- Holds a welding wire feeder on a robot's elbow and keeps its live frame from the arm: 350 A at about 31 V.
- Datum: centre of the feeder's foot.
- Above: the foot, 104 x 76 and 6 thick, with 5.5 mm holes at x = ±44, y = -32 and 6.
- Below: a steel deck, 8 thick, with 5.5 mm holes at x = ±18, y = ±16, reached from underneath.
- No metal may join foot and deck.
- The feeder weighs 6.9 kg and swings with the arm.
- Metal dust and spatter settle here.
- 200 a year.

If a screw ran from foot to deck it would carry the current, so each set ends blind in the block. That sets the thickness. The upper M5 holes are 14 mm deep and the lower ones 16 mm, so an 18 mm block keeps a floor under each, 2 mm at the thinnest. The two sets pass each other sideways with at least 22 mm of laminate between their threads.

Phenolic laminate insulates, takes a cut M5 thread and doesn't soften under hot spatter as many plastics do. The upper holes have over 11 mm of thread, the lower over 13.

The outline is the foot's own, 104 x 76 mm, with 4 mm corners. Dust would have to bridge 18 mm of side face to make a path. The block is milled from sheet, drilled and tapped from both faces.

The part in FreeCAD (millimetres):

```python
"""Insulator. Keeps the welding current off the arm: the feeder's screws and the deck's end in blind holes, far apart. The feeder's foot stands on z = -44, its centre at x = -190, y = 0."""

import FreeCAD as App
import Part
from FreeCAD import Vector


def grid(xs, ys):
    return [(x, y) for x in xs for y in ys]


PITCH = {3: 0.5, 4: 0.7, 5: 0.8, 6: 1, 8: 1.25, 10: 1.5, 12: 1.75, 16: 2}
TAP_DRILL = {3: 2.5, 4: 3.3, 5: 4.2, 6: 5, 8: 6.8, 10: 8.5}
DRILL_POINT = 0.18  # height of a 140 degree point, in diameters


class Screws:
    """A set of cap screws along z: the heads bear at one level, and the thread starts at another."""

    def __init__(self, m, length, points, head, face):
        self.m = m
        self.length = length
        self.points = points
        self.head = head
        self.face = face

    @property
    def way(self):
        return 1 if self.face > self.head else -1

    @property
    def thread(self):
        return self.length - abs(self.face - self.head) + 2 * PITCH[self.m]


SHELF_TOP = -70
FEEDER_AT, FEEDER_FOOT, INSULATOR_T = -190, (104, 76), 18
FEEDER_BRACKET_T = 8
FEEDER_DECK = SHELF_TOP + FEEDER_BRACKET_T
INSULATOR_SCREWS = Screws(5, 20, grid((FEEDER_AT - 18, FEEDER_AT + 18), (-16, 16)), SHELF_TOP, FEEDER_DECK)
FEEDER_SCREWS = Screws(5, 16, grid((FEEDER_AT - 44, FEEDER_AT + 44), (-32, 6)), FEEDER_DECK + INSULATOR_T + 6, FEEDER_DECK + INSULATOR_T)


def oblong(length, width, radius, start, end, at=(0, 0)):
    """A block between two levels, with its upright edges rounded."""
    corner = Vector(at[0] - length / 2, at[1] - width / 2, start)
    block = Part.makeBox(length, width, end - start, corner)
    upright = [e for e in block.Edges if e.BoundBox.ZLength > (end - start) / 2]
    return block.makeFillet(radius, upright)


def tapped(screws):
    """The threads of a set of screws: blind, with the core hole two pitches deeper."""
    core, deep = TAP_DRILL[screws.m], screws.thread + 2 * PITCH[screws.m]
    axis = Vector(0, 0, screws.way)
    holes = []
    for x, y in screws.points:
        mouth = Vector(x, y, screws.face)
        thread = Part.makeCylinder(screws.m / 2, screws.thread, mouth, axis)
        drill = Part.makeCylinder(core / 2, deep - screws.thread, mouth + axis * screws.thread, axis)
        point = Part.makeCone(core / 2, 0, DRILL_POINT * core, mouth + axis * deep, axis)
        holes.append(thread.fuse(drill).fuse(point))
    return holes


plate = oblong(*FEEDER_FOOT, 4, FEEDER_DECK, FEEDER_DECK + INSULATOR_T, (FEEDER_AT, 0))
for hole in tapped(FEEDER_SCREWS) + tapped(INSULATOR_SCREWS):
    plate = plate.cut(hole)

result = plate
Part.show(result)
```
